- Hangs one corner of a drone's liquid tank on a landing leg. This hand serves two diagonally opposite corners: 600 a year.
- Datum: the leg's axis, 6 mm above the seat on the tank; x points outboard.
- Leg: carbon tube, 18 mm outside, leaning 17 degrees so that it runs outboard as it goes down.
- Tank: an upright M5 bolt at (-36, -11), into a threaded insert with a flat top.
- A flat battery rail lies on top and is held by the same bolt; it needs a level seat 12 mm above the insert.
- Load: tank, liquid and battery bring 120 N to each corner in a 3 g landing.
- The leg is threaded through during assembly, while the clamp can still swivel on its bolt.
- Fertiliser splashes.

Tank and rail both want level faces while the leg leans, so I make a flat plate 12 mm thick and tilt only the bore, by 17 degrees. It is milled from 6061 and anodised.

The lean also fixes the height. The legs spread downward, so they match the spacing of the tank's bolts at one level only, and the tank can't simply slide down them.

The bore is 18.1 mm and countersunk at both mouths, since the tube is threaded in at an angle. A 1 mm slit opens outboard, where the M3 pinch screw is easy to reach.

A lug 16 mm wide runs inboard to the M5 hole. Taking the full 38 mm lever, 120 N give 4.6 N m over 384 mm3: 12 MPa. The bolt stands 11 mm to one side of the leg, which is why the part is handed.

CAD program (CadQuery, mm):

```python
"""Tank clamp right."""

import math
import cadquery as cq

SLIT = 1
SPOT_FACE = 6.35
SKID_X = 250
LEG_Y = 141
SPLAY = 17
LEG_BORE = 18.1
FOAM_D = 38
SKID_Z = FOAM_D / 2
FITTING_R = 12
FITTING_EAR = 5
TANK_TOP = 300
LOBE_X = 126
LOBE_Y = 130
INSERT_HEAD = 1
HANGER_T, HANGER_LUG_R = 12, 8
HANGER_Z = TANK_TOP + INSERT_HEAD + HANGER_T / 2
HANGER_X = SKID_X - (HANGER_Z - SKID_Z) * math.tan(math.radians(SPLAY))
HANGER_SCREW, HANGER_REACH = 18, 22
M3_CLEAR = 3.4
M5_CLEAR = 5.5


def tan(angle):
    return math.tan(math.radians(angle))


def pinch_hole(half):
    """M3 through an ear along y: spot-faced, clear above the slit and tapped below it."""
    return (
        cq.Workplane("XY")
        .polyline([(0, -3 * half), (1.5, -3 * half), (1.5, 0), (M3_CLEAR / 2, 0), (M3_CLEAR / 2, half), (SPOT_FACE / 2, half), (SPOT_FACE / 2, 3 * half), (0, 3 * half)])
        .close()
        .revolve(360, (0, 0, 0), (0, 1, 0))
    )


TEE_BLEND = 3.5
HANGER_BOLT = (LOBE_X - HANGER_X, LOBE_Y - LEG_Y)
HANGER_MOUTH, HANGER_LEAD_IN = HANGER_T / 2 * tan(SPLAY), 0.8  # the leaning bore's mouths, off the middle, and their countersinks


def hanger_body():
    lug_length = math.hypot(*HANGER_BOLT) + 2 * HANGER_LUG_R
    lug_angle = math.degrees(math.atan2(HANGER_BOLT[1], HANGER_BOLT[0]))
    lug = (
        cq.Workplane("XY")
        .center(HANGER_BOLT[0] / 2, HANGER_BOLT[1] / 2)
        .slot2D(lug_length, 2 * HANGER_LUG_R, lug_angle)
        .extrude(HANGER_T / 2, both=True)
    )
    ear = cq.Workplane("XY").box(HANGER_REACH, 2 * FITTING_EAR, HANGER_T, centered=(False, True, True))
    return (
        cq.Workplane("XY")
        .slot2D(HANGER_T * tan(SPLAY) + 2 * FITTING_R + 1, 2 * FITTING_R + 1)
        .extrude(HANGER_T / 2, both=True)
        .union(lug)
        .union(ear)
        # the inside corners, where the lug and the ear meet the ring
        .edges("|Z")
        .filter(lambda e: 5 < abs(e.Center().x) < 20)
        .fillet(TEE_BLEND)
    )


def make_tank_clamp_right():
    """Level, on the leaning leg: the lug reaches in over the tank's lobe. The legs' splay sets its height, since they fit the tank's bolts only there."""
    bore = (
        cq.Workplane("XY")
        .circle(LEG_BORE / 2)
        .extrude(2 * HANGER_T, both=True)
        .rotate((0, 0, 0), (0, 1, 0), -SPLAY)
    )
    clamp = hanger_body().cut(bore)
    for side in (-1, 1):
        lead_in = cq.Solid.makeCone(
            LEG_BORE / 2 + HANGER_LEAD_IN,
            LEG_BORE / 2 - HANGER_LEAD_IN,
            2 * HANGER_LEAD_IN,
            pnt=cq.Vector(side * HANGER_MOUTH, 0, -side * HANGER_T / 2),
            dir=cq.Vector(0, 0, side),
        )
        clamp = clamp.cut(cq.Workplane(obj=lead_in))
    bolt = cq.Workplane("XY").center(*HANGER_BOLT).circle(M5_CLEAR / 2).extrude(HANGER_T, both=True)
    slit = cq.Workplane("XY").box(2 * HANGER_REACH, SLIT, 2 * HANGER_T, centered=(False, True, True))
    pinch = pinch_hole(FITTING_EAR).translate((HANGER_SCREW, 0, 0))
    return clamp.cut(bolt).cut(slit).cut(pinch)


result = make_tank_clamp_right()
```
